A pleated filter lies in a pocket of a robot vacuum's dust bin. Air comes from below, and any that slips round the filter's frame carries dust into the fan. This seal closes that path.

- Filter frame: 158 x 40 mm outside, 2.2 mm wide, flat underneath.
- Pocket at the seat: about 158.5 x 40.5 mm.
- Seat: a flat ledge round an air opening of 152 x 34 mm.
- Gap between ledge and frame with the cover shut: 2 mm, uneven by a few tenths.
- The light plastic cover above gives the closing force. Suction of 1,200 Pa already lifts the filter with about 8 N, so the seal should add little.
- The filter is taken out often; the seal stays in place.
- 60,000 a year.

Only a soft seal closes a 2 mm gap that varies by tenths without bending the cover. I choose polyurethane foam with a skin, 3 mm thick, so the shut cover squeezes it by a third and some squeeze remains where the gap is wide.

The ring is 158 x 40 mm outside and 3 mm wide. That leaves the 152 x 34 mm air opening free and carries the filter's whole 2.2 mm frame. At about 5 kPa the force is at most 1,152 mm² x 0.005 MPa = 5.8 N, which the cover can add to the 8 N of suction. Solid rubber would need far more for the same squeeze.

It is a flat shape of one thickness, so it is cut from sheet with a steel-rule die, and no mould is needed. Adhesive holds it on the ledge when the filter comes out.

The model, in CadQuery:

```python
"""Filter gasket. ."""

import cadquery as cq

FILTER = (158, 40, 9)
FILTER_GASKET = 3


def plate(size, height, radius=0, grow=0):
    """A plate by its size, with rounded upright edges."""
    return (
        cq.Workplane("XY")
        .rect(size[0] + 2 * grow, size[1] + 2 * grow)
        .extrude(height)
        .edges("|Z")
        .fillet(radius)
    )


ring = plate(FILTER[:2], FILTER_GASKET, radius=1).cut(
    plate(FILTER[:2], FILTER_GASKET, radius=1, grow=-FILTER_GASKET)
)

result = ring
```
